Inside the left control flap of a flying-wing aircraft, something must hold two 0.5 mm plastic skins apart and carry 0.6 N m of hinge moment, with the flap swinging 20 degrees each way. Measured outboard from the centreline and aft from the hinge line, the flap runs from 642.5 to 1367.5 between two 3 mm end ribs that lie within that length; the skins' inner faces are 23 mm apart at the hinge line inboard and 12 mm outboard, closing to a trailing edge 92 and 55 mm aft, and the upper skin starts 11 mm aft inboard and 6.5 mm outboard. The hinge line sweeps aft by 22 degrees going outboard, and its axis lies 1.5 mm above the lower skin's inner face. Five hinge leaves, set square to that line, 16 wide, 0.8 thick and reaching 19 mm aft, lie on the lower skin at 670, 875, 965, 1130 and 1335, and a 3 mm horn plate at 903.5 reaches 44 mm aft; we need 120 a year.

Rigid foam, blown in a closed mould, fills most of the flap in one piece and bonds to both skins.

The front is bevelled. Below, a foot reaches forward to 3.5 mm behind the hinge line, so that it covers the hinge leaves and shuts them in against the skin. Above, the foam starts with the upper skin, which leaves room to swing up.

Five shallow pockets, 17 mm wide and reaching 19.5 mm aft, take the leaves. A 3.2 mm slot takes the horn plate with 0.1 mm of adhesive on each side. It stops 14 mm short of the core's rear edge, so the core stays whole.

I end the foam 20 mm ahead of the trailing edge, where it is still about 4.5 mm thick. Further aft it would taper to a feather edge that breaks in handling. At each end it stops 0.1 mm from the rib for the bond.

The model, in CadQuery:

```python
"""Left elevon core, drawn in its place in the aircraft.

x runs to the right from the centreline, so this part lies at negative x; y runs aft from the nose, not from the hinge line; z runs up from the propeller's axis.
"""

import math
import cadquery as cq

UPPER = 1
LOWER = -1
DEPTH_AT = (0.06, 0.25, 0.55, 0.85)  # shares of the chord at which a row gives its depths
ROWS = [  # inside of the skins: x; y and z of the leading and trailing edge; four depths below the chord; four heights above it
    (0, -32, 843, 0, -20, 36, 48, 47, 24, 39, 78, 92, 37),
    (30, -1, 840, 0, -20, 35, 47, 46, 24, 41, 77, 91, 37),
    (70, 42, 828, 1, -21, 31, 45, 42, 22, 40, 72, 88, 35),
    (130, 97, 801, 4, -21, 25, 38, 36, 19, 35, 65, 80, 31),
    (210, 150, 757, 7, -20, 19, 28, 28, 14, 29, 55, 66, 23),
    (300, 201, 736, 7, -18, 16, 21, 24, 10, 24, 45, 49, 14),
    (400, 256, 738, 6, -17, 14, 21, 22, 9, 21, 37, 33, 9),
    (500, 311, 749, 5, -16, 13, 21, 20, 9, 19, 33, 27, 7),
    (620, 376, 779, 4, -16, 12, 20, 19, 9, 17, 30, 24, 6),
    (1800, 1048, 1193, 4, 0, 3, 5, 4, 2, 5, 9, 7, 2),
]
CORE = 4
BOND = 0.1  # bond line
CORE_SHORT = 16
WEB = 3
HINGE_SHARE, BEVEL_SHARE = 0.77, 0.027  # of the chord: hinge line, and the gap on top
ELEVON_X, ELEVON_END_GAP, HINGE_ROOM = (640, 1370), 2.5, 3.5  # room: from the hinge line to the cores
HINGE_RISE = 1.5
HINGE_XS = (670, 875, 965, 1130, 1335)
HINGE_W, HINGE_REACH, HINGE_R, HINGE_T = 16, 19, 1.4, 0.8  # each leaf is shut in between skin and core
LINK_X = 899
BALL_LINK_W = 6


def row_slopes():
    """Slopes of a fair curve through the rows: level on the centre line, straight from the last row but one."""
    steps = [b[0] - a[0] for a, b in zip(ROWS, ROWS[1:])]
    rates = [[(v - u) / h for u, v in zip(a, b)] for a, b, h in zip(ROWS, ROWS[1:], steps)]
    slopes = [[1] + [0] * 12, *rates[1:], rates[-1]]
    for _ in range(30):
        for k in range(1, len(ROWS) - 2):
            a, b = steps[k - 1], steps[k]
            slopes[k] = [(3 * (b * p + a * q) - b * s - a * t) / (2 * (a + b)) for p, q, s, t in zip(rates[k - 1], rates[k], slopes[k - 1], slopes[k + 1])]
    return slopes


ROW_SLOPES = row_slopes()


def row(x):
    """The row at any x, without its x."""
    k = min(sum(r[0] <= abs(x) for r in ROWS), len(ROWS) - 1)
    h = ROWS[k][0] - ROWS[k - 1][0]
    t = (abs(x) - ROWS[k - 1][0]) / h
    ends = zip(ROWS[k - 1], ROWS[k], ROW_SLOPES[k - 1], ROW_SLOPES[k])
    return [(1 + 2 * t) * (1 - t) ** 2 * a + t * (1 - t) ** 2 * h * p + t * t * (3 - 2 * t) * b + t * t * (t - 1) * h * q for a, b, p, q in ends][1:]


def chord_y(x, share):
    lead, trail = row(x)[:2]
    return lead + (trail - lead) * share


def profile(x, s, side):
    """y and z on the section at x; s is the root of the share of the chord."""
    lead, trail, z0, z1, *depths = row(x)
    u = s * s
    depth = sum(d * s * (1 - u) / (math.sqrt(a) * (1 - a)) * math.prod((u - b) / (a - b) for b in DEPTH_AT if b != a) for a, d in zip(DEPTH_AT, depths[4:] if side == UPPER else depths[:4]))
    return lead + (trail - lead) * u, z0 + (z1 - z0) * u + side * depth


def normal(x, s, side):
    (ya, za), (yb, zb), (yc, zc), (yd, zd) = profile(x - 0.05, s, side), profile(x + 0.05, s, side), profile(x, s - 1e-4, side), profile(x, s + 1e-4, side)
    n = ((yb - ya) * (zd - zc) - (zb - za) * (yd - yc), -0.1 * (zd - zc), 0.1 * (yd - yc))
    return [side * v / math.hypot(*n) for v in n]


def s_at(x, y):
    lead, trail = row(x)[:2]
    return math.sqrt(min(max((y - lead) / (trail - lead), 1e-6), 1))


def height(x, y, side, out=0.0):
    s = s_at(x, y)
    return profile(x, s, side)[1] + (out / normal(x, s, side)[2] if out else 0)


def middle(x, y):
    return (height(x, y, UPPER) + height(x, y, LOWER)) / 2


def spaced(a, b, count):
    return [a + (b - a) * k / count for k in range(count + 1)]


def chordwise(x, y0, y1, side, out, count=10):
    """y and z of points along the section at x."""
    return [(y, height(x, y, side, out)) for y in (chord_y(x, s * s) for s in spaced(s_at(x, y0), s_at(x, y1), count))]


ELEVON_SPAN = (ELEVON_X[0] + ELEVON_END_GAP, ELEVON_X[1] - ELEVON_END_GAP)
HORN_X = LINK_X + BALL_LINK_W / 2 + WEB / 2
HORN_RIB_END = chord_y(HORN_X, 0.9)


def hinge_y(x):
    """The elevon's hinge line seen from above; it runs on straight to the wing's root."""
    a, b = (chord_y(end, HINGE_SHARE) for end in ELEVON_X)
    return a + (b - a) * (x - ELEVON_X[0]) / (ELEVON_X[1] - ELEVON_X[0])


def elevon_front(x):
    return chord_y(x, HINGE_SHARE + BEVEL_SHARE)


def leaf_pockets():
    drop = cq.Location((0, 0, HINGE_T - HINGE_R + BOND / 2 - 4))
    return (
        cq.Workplane("XY")
        .pushPoints([leaf_place(x) * drop for x in HINGE_XS])
        .box(2 * HINGE_REACH + 1, HINGE_W + 1, 4, centered=(True, True, False))
    )


def core_section(x):
    toe, end = hinge_y(x) + HINGE_ROOM, chord_y(x, 1) - CORE_SHORT - CORE
    top = chordwise(x, elevon_front(x), end, UPPER, -BOND)
    bottom = chordwise(x, end, toe, LOWER, -BOND)
    return (
        cq.Workplane("YZ", origin=(x, 0, 0))
        .spline(top, parameters=spaced(0, 1, len(top) - 1))
        .lineTo(*bottom[0])
        .spline(bottom, parameters=spaced(0, 1, len(bottom) - 1))
        .lineTo(toe, middle(x, toe))
        .close()
        .val()
    )


def make_right_elevon_core():
    """Its foot reaches forward over the hinges' leaves; the bevel above it leaves room to swing up."""
    sections = [core_section(x) for x in (ELEVON_SPAN[0] + WEB + BOND, ELEVON_SPAN[1] - WEB - BOND)]
    horn_slot = cq.Workplane("XY", origin=(HORN_X, HORN_RIB_END + BOND - 50, 0)).box(WEB + 2 * BOND, 100, 100)
    return cq.Workplane(obj=cq.Solid.makeLoft(sections, True)).cut(leaf_pockets()).cut(horn_slot)


HINGE_ENDS = [cq.Vector(x, hinge_y(x), height(x, hinge_y(x), LOWER) + HINGE_RISE) for x in (HINGE_XS[0], HINGE_XS[-1])]
HINGE_WAY = (HINGE_ENDS[1] - HINGE_ENDS[0]).normalized()


def hinge_place(x):
    up = cq.Vector(*normal(x, math.sqrt(HINGE_SHARE), LOWER)) * -1
    aft = up.cross(HINGE_WAY)
    origin = HINGE_ENDS[0] + HINGE_WAY * ((x - HINGE_XS[0]) / HINGE_WAY.x)
    return cq.Location(cq.Plane(origin, aft, HINGE_WAY.cross(aft)))


def leaf_place(x):
    """A hinge's moving leaf, folded up a little so that it lies on the hollow skin."""
    ends = [(hinge_place(x) * cq.Location((HINGE_REACH, k * HINGE_W / 2, -HINGE_R))).toTuple()[0] for k in (-1, 1)]
    lift = max(height(ex, ey, LOWER) - ez for ex, ey, ez in ends) + BOND / 2
    return hinge_place(x) * cq.Location((0, 0, 0), (0, 1, 0), -math.degrees(lift / HINGE_REACH))


result = make_right_elevon_core().mirror("YZ")
```
